- Lines the upper or the lower side of an oven door's window, between the outer pane and the sheet that closes the door's back.
- Datum: the window's centre. The window is 336 wide and 280 high.
- The back sheet, 1.21 steel, has an opening 344 × 288. The lining is fixed to its inner face and must not show inside that opening.
- The pane, 360 × 304, sits in soft silicone edging whose near face is 35.3 from the back sheet. The lining holds the pane in, and should squeeze the edging by 0.3.
- Side linings stand 172 left and right of centre, 287.5 long, with flanges that reach out to 184.
- A rail crosses the door 190 above and below centre.
- Warm and in plain view; painted.
- Two per door, for 600 doors a year.

A channel does three jobs in one folding: its web is the visible lining, one flange is welded to the back sheet, and the other presses the pane's edging.

The web is 35.57 deep, the 35.27 gap plus 0.3 of squeeze. Both flanges are 12 and turn away from the window, so only a smooth face shows, level with the edge of the opening. The front flange overlaps the glass by 8 mm and stays 34 short of the rail.

At 368 long it reaches as far as the side linings' flanges, which closes the corners; the side pieces fit between the two webs. DC01 of 1.21 mm matches the sheet it is spot welded to. The powder coat follows the welding, so no weld is left bare.

The model, in FreeCAD:

```python
"""Long reveal, drawn as the upper one. The origin is the middle of the web's visible face, 144 above the window's centre;
x runs along the window, y toward the door's back, z up and away from the window. The lower one is turned half round about y."""

import FreeCAD as App
import Part
from FreeCAD import Vector

T_CASE = 1.21
T_CABINET = 1.52
DOOR_DEPTH = 46
WINDOW_WIDTH = 336
PANE_THICKNESS = 5
EDGING = 1.5
REVEAL_SETBACK, REVEAL_FLANGE, EDGING_SQUEEZE = 4, 12, 0.3
REVEAL_DEPTH = DOOR_DEPTH - T_CASE - T_CABINET - PANE_THICKNESS - 2 * EDGING + EDGING_SQUEEZE


def block(width, y0, y1, z0, z1, radius):
    """A block centred on x = 0, with its two long lower edges rounded."""
    box = Part.makeBox(width, y1 - y0, z1 - z0, Vector(-width / 2, y0, z0))
    edges = [e for e in box.Edges if abs(e.Length - width) < 1e-6 and abs(e.CenterOfMass.z - z0) < 1e-6]
    return box.makeFillet(radius, edges)


width = WINDOW_WIDTH + 2 * (REVEAL_SETBACK + REVEAL_FLANGE)
outside = REVEAL_DEPTH / 2
inside = outside - T_CASE

reveal = block(width, -outside, outside, 0, REVEAL_FLANGE, 2 * T_CASE)
reveal = reveal.cut(block(width, -inside, inside, T_CASE, REVEAL_FLANGE, T_CASE))

result = reveal
Part.show(result)
```
